Design the carrier for a magnetic switch that slides alongside an air cylinder and senses its piston. All positions are from the cylinder's axis.

The tube is 69 mm in diameter, with 8 mm tie rods 28 out and 28 up or down. The carrier is moved by an M10 x 1.5 screw, 43.5 to the side and 32 below. An 8 mm fixed rod, 43.5 to the side and 17 below, keeps it from turning. The switch is 10 x 10 x 20 mm, and must lie level with the axis, close to the tube without touching it. Once set, the carrier has to be locked by hand tool. Stay within 53 mm to the side; the deck is 60 below. The only loads are the switch's lead and vibration. It may get splashed. Make it 20 long, which the end stops assume. Yearly need: 600.

Nothing heavy acts here, so the carrier is a 16 x 52 x 20 mm block of anodised 6061, sawn from flat bar and milled from four sides.

The M10 thread runs through all 20 mm, two diameters, which keeps it steady on the screw. The rod's hole is 8.2 mm, loose enough not to bind against the thread. An M4 thread from the outer side meets that hole, so a screw clamps the carrier to the rod.

Level with the cylinder's axis a 10 x 10 mm notch runs through the inner side. The switch lies in it flush with the block, 35.5 mm from the axis, and so 1 mm off the tube. Two M3 screws from above hold it through 6 mm of metal. The block clears the tie rods by 3.5 mm and ends 51.5 mm out, inside the limit.

The model, in FreeCAD:

```python
"""Slider. z runs along the cylinder, and y counts up from its axis; x = 0 is the block's middle, 43.5 to the side of that axis, with the cylinder toward +x."""

import FreeCAD as App
import Part
from FreeCAD import Vector

LEAD_AT = (-43.5, -32)
GUIDE_AT = (-43.5, -17)
GUIDE_HOLE = 8.2
SLIDER_W = 16
SLIDER_L = 20
SLIDER_Y = (-41, 11)
SLIDER_SCREWS = (-5, 5)
SWITCH_W = 10

x, z = SLIDER_W / 2, SLIDER_L / 2
switch_x = x - SWITCH_W / 2

slider = Part.makeBox(
    SLIDER_W, SLIDER_Y[1] - SLIDER_Y[0], SLIDER_L, Vector(-x, SLIDER_Y[0], -z)
).cut(
    Part.makeBox(
        SWITCH_W, SWITCH_W, SLIDER_L, Vector(switch_x - SWITCH_W / 2, -SWITCH_W / 2, -z)
    )
)

lead_hole = Part.makeCylinder(10 / 2, SLIDER_L, Vector(0, LEAD_AT[1], -z))  # M10
guide_hole = Part.makeCylinder(GUIDE_HOLE / 2, SLIDER_L, Vector(0, GUIDE_AT[1], -z))
guide_screw = Part.makeCylinder(4 / 2, x, Vector(0, GUIDE_AT[1], 0), Vector(-1, 0, 0))  # M4
switch_screws = [
    Part.makeCylinder(3 / 2, SLIDER_Y[1], Vector(switch_x, 0, at), Vector(0, 1, 0))  # M3
    for at in SLIDER_SCREWS
]

result = slider.cut([lead_hole, guide_hole, guide_screw] + switch_screws)
Part.show(result)
```
